On a picking robot's lifting platform, cartons of up to 3 kg ride in a bin that still lacks its front and right sides, and must not slide out when the vehicle brakes. From the front right corner of the platform floor's top, the 15 mm thick floor has M4 threads in its edges, 7.5 mm down: in front at 33 and 98 mm to the left, and on the right side at 48 and 358 mm to the rear. The corner itself is rounded 3 mm, and the places count from where its two sides would meet. The bin's left wall stands 132 mm to the left and rises 167 mm above the floor, the front sheet beside it ends at 137, a carriage plate closes the rear at 465, a gusset stands 2 mm inside the right edge, and a foam pad begins at the floor's underside; the bin must be at least 120 mm deep, and 40 robots are built a year.

Both missing sides can be one sheet with a single upright bend, which also stiffens the corner that hands and cartons knock. I take DC01 steel, 2 mm thick, laser-cut and bent with a 2 mm inside radius, then painted.

The sheet lies against the outside of the floor's edges, so the bin loses no width to it. It starts level with the floor's underside, so it does not reach into the foam pad, and is 152 mm high, which leaves 137 mm above the floor.

The front leg ends 2 mm from the neighbouring sheet and covers the end of the left wall up to its own height; the wall's top 30 mm stand above it. The side leg stops 0.5 mm before the carriage plate. Four 4.5 mm holes meet the threads in the floor's edges with some play for the bend's tolerance. The outline's edges are broken 0.3 mm on both faces before bending, because people reach over them into the bin. The rims of the holes stay as cut, since they lie under the screws' heads and against the floor.

The part in CadQuery (millimetres):

```python
"""Bin wall. The front right corner of the floor's top lies at (198, -418, 620); x runs to the right, y to the rear and z up."""

import cadquery as cq

FOOT_Z = 620
EDGE_BREAK = 0.3  # on the open edges of pieces that are too large to tumble
CARRIAGE_Y = 47
PLATFORM_X, PLATFORM_FRONT, PLATFORM_Z, BIN_X, BIN_TOP = 200, -420, (605, 787), 66, 757
CLEAR = {2.5: 2.9, 3: 3.4, 4: 4.5, 5: 5.5, 6: 6.6, 8: 9, 10: 11}

COVER_SCREWS_Y = (-370, 0)
BIN_SCREWS_X = (100, 165)
PLATFORM_SHEET = 2
PLATFORM_IN = PLATFORM_X - PLATFORM_SHEET


def bin_wall_blank():
    t = PLATFORM_SHEET
    left, rear = BIN_X - 3, CARRIAGE_Y - 0.5
    bend_x, bend_y = PLATFORM_X - 2 * t, PLATFORM_FRONT + 2 * t  # centre of the bend, inside radius t

    sheet = (
        cq.Workplane("XY", origin=(0, 0, PLATFORM_Z[0]))
        .moveTo(left, PLATFORM_FRONT)
        .lineTo(bend_x, PLATFORM_FRONT)
        .tangentArcPoint((PLATFORM_X, bend_y), relative=False)
        .lineTo(PLATFORM_X, rear)
        .lineTo(PLATFORM_IN, rear)
        .lineTo(PLATFORM_IN, bend_y)
        .tangentArcPoint((bend_x, PLATFORM_FRONT + t), relative=False)
        .lineTo(left, PLATFORM_FRONT + t)
        .close()
        .extrude(BIN_TOP - PLATFORM_Z[0])
    )
    front_holes = (
        cq.Workplane("XZ", origin=(0, PLATFORM_FRONT, 0))
        .pushPoints([(x, FOOT_Z - 7.5) for x in BIN_SCREWS_X])
        .circle(CLEAR[4] / 2)
        .extrude(-t)
    )
    side_holes = (
        cq.Workplane("YZ", origin=(PLATFORM_IN, 0, 0))
        .pushPoints([(y, FOOT_Z - 7.5) for y in (COVER_SCREWS_Y[0], -60)])
        .circle(CLEAR[4] / 2)
        .extrude(t)
    )
    return sheet.cut(front_holes).cut(side_holes)


# The edges on both sides of the bent sheet's outline, without the short ones across its thickness
result = (
    bin_wall_blank()
    .faces("|Z or <X or >Y")
    .edges()
    .filter(lambda e: e.Length() > PLATFORM_SHEET + 0.01)
    .chamfer(EDGE_BREAK)
)
```
